Behind a storage unit's fixed top panel, a removable cover closes the fan compartment and comes off when a fan is changed.

Measured in mm: x from the unit's middle, y back from the rack's face, z from the underside.
- The top panel ends at y 700, with its upper face at z 176. The unit ends at y 840.9.
- The cover rests at z 174.8, on ledges at the sides up to y 715 and on a flange along the rear.
- M3 nuts wait below at x ±214.8, y 708 and at x ±100, y 830.4.
- The chassis is 447.6 wide outside. Behind y 715 its sides end at z 170.8, and the gap above them must be closed against leaking air.
- The rack's posts stand 450 apart, and the unit slides between them with the cover on.
- The next unit above starts at z 177.8.
- 1,500 a year.

The rack decides this part: between chassis and posts there is only 1.2 mm a side. The gap over the chassis sides still has to be closed from outside, so the cover gets lips that hang over them.

I make it from 0.8 mm galvanised steel, turret punched and bent. With 0.2 mm play to the chassis it is 449.6 mm wide. That leaves 0.2 mm to each post, which is tight, and a lip bent slightly too far out would rub. A 1.2 mm sheet would not pass at all.

The lips are 12 mm deep. They reach down to z 163.6, overlap the sides by 7.2 mm and stiffen the thin sheet from front to rear, over 140.5 mm. Across its 449.6 mm width the sheet has no such stiffening and stays flexible.

The screws are countersunk with thin 120 degree heads, whose cone is 0.75 mm deep and so fits in 0.8 mm. Their holes are 3.6 mm, so the countersink ends 0.58 mm deep and leaves a land of 0.2 mm instead of a sharp edge. A 0.4 mm gap to the top panel lets the cover drop in freely.

CAD program (FreeCAD, mm):

```python
"""Fan cover."""

import math

import FreeCAD as App
import Part
from FreeCAD import Vector

T_CASE = 1.5
T = 1.2
T_COVER = 0.8
SINK_D = 5.6
SINK_CONE = 120
SIDES = (-1, 1)
W, H, D = 447.6, 176, 840.9
OUT = W / 2
ROOF = H - T
SEAM = 700
BACK = D - T_CASE
COVER_LIP = 12
COVER_PLAY = 0.2
COVER_HOLE = 3.6

COVER_SCREWS = [(s * x, y) for x, y in ((OUT - 9, SEAM + 8), (100, BACK - 9)) for s in SIDES]

x, top = OUT + COVER_PLAY + T_COVER, ROOF + T_COVER


def block(inset, radius):
    """The cover's envelope, inset at the sides and the top, with its upper edges at the sides rounded."""
    box = Part.makeBox(
        2 * (x - inset),
        D - SEAM - 0.4,
        COVER_LIP - inset,
        Vector(inset - x, SEAM + 0.4, top - COVER_LIP),
    )
    edges = [
        e for e in box.Edges
        if e.BoundBox.YLength > 1 and e.BoundBox.ZMin > top - inset - 0.1
    ]
    return box.makeFillet(radius, edges)


# a sheet bent square with an inside radius of one thickness
cover = block(0, 2 * T_COVER).cut(block(T_COVER, T_COVER))

sink_depth = SINK_D / 2 / math.tan(math.radians(SINK_CONE / 2))
down = Vector(0, 0, -1)
screws = []
for px, py in COVER_SCREWS:
    head = Vector(px, py, top)
    screws.append(Part.makeCylinder(COVER_HOLE / 2, COVER_LIP, head, down))
    screws.append(Part.makeCone(SINK_D / 2, 0, sink_depth, head, down))

result = cover
for screw in screws:
    result = result.cut(screw)

Part.show(result)
```
